At the end of a laser cutting head, this part blows air onto the cut while the focused beam passes through the same hole.

1. It fits an M10 × 1 thread, 16 mm deep, in the head's end face, which is the datum. A 4 mm nut on that face locks it.
2. The beam is up to 16 mm wide at the lens and comes to a point 26 mm past the datum, 127 mm from the lens. In the middle setting the part ends 2 mm short of that point.
3. It must adjust 3 mm in and 4 mm out.
4. Air at 3 bar; flow no more than 100 litres a minute.
5. Heat, hot spatter and some reflected laser light reach it. It wears, and is changed with a spanner.
6. It works close to moulded parts, so a slim end is wanted.
7. 60 a year, plus spares.

Heat and stray laser light decide the material. Copper reflects this light well and carries heat back into the head. I turn the tip from bar.

The orifice is 1.5 mm. At 3 bar it passes about 83 litres a minute; 1.7 mm would pass over 100. A 5.5 mm bore leads up to it. A full 16 mm beam is 4.7 mm wide where it enters the stud in the middle setting. With the tip screwed right in it is 5.0 mm there, so it would just graze the mouth of a 5 mm bore, and 1.3 mm at the orifice. The 5.5 mm bore clears the beam by 0.2 mm a side, and leaves a 1.5 mm wall at the stud's 8.5 mm neck.

The stud has 16 mm of thread, 11 mm of it in the head at the middle setting and 7 mm when the tip is out by 4 mm. The shoulder stands 7 mm from the datum, which gives the nut's 4 mm and 3 mm of inward travel.

The body is 15 mm across, with flats 13 mm apart for the spanner. It tapers to a 4 mm end face, so it gets close to the part.

The part in CadQuery (millimetres):

```python
"""Nozzle tip, in its middle setting. z runs toward the cut, and the head's end face, the datum, lies at z = 381."""

import math
import cadquery as cq

TIP_END = 405
ORIFICE = 1.5
TIP_THREAD = 10
TIP_FLATS = 13
TIP_STUD = (370, 388)  # the tip screws 3 mm in or 4 mm out to set the focus, and a nut locks it

start, shoulder = TIP_STUD
edge = 0.3
outside = [
    (0, start),
    (TIP_THREAD / 2 - edge, start),
    (TIP_THREAD / 2, start + edge),
    (TIP_THREAD / 2, shoulder - 2),
    ((TIP_THREAD - 1.5) / 2, shoulder - 2),
    ((TIP_THREAD - 1.5) / 2, shoulder),
    (7.5 - edge, shoulder),
    (7.5, shoulder + edge),
    (7.5, shoulder + 6),
    (2, TIP_END),
    (0, TIP_END),
]
tip = cq.Workplane("XZ").polyline(outside).close().revolve(360, (0, 0), (0, 1))

# clears the full beam with the tip screwed right in
bore = 5.5 / 2
bore_end = TIP_END - 6
drill_point = bore * math.tan(math.radians(20))
tip = tip.cut(
    cq.Workplane("XZ")
    .polyline([(0, start), (bore, start), (bore, bore_end), (0, bore_end + drill_point)])
    .close()
    .revolve(360, (0, 0), (0, 1))
)
tip = tip.cut(cq.Workplane("XY", origin=(0, 0, TIP_END)).circle(ORIFICE / 2).extrude(-7))

# for the spanner
tip = tip.cut(
    cq.Workplane("XY", origin=(0, 0, shoulder + 1.5))
    .pushPoints([(0, TIP_FLATS / 2 + 5), (0, -TIP_FLATS / 2 - 5)])
    .rect(20, 10)
    .extrude(TIP_END - shoulder - 1.5)
)

result = tip
```
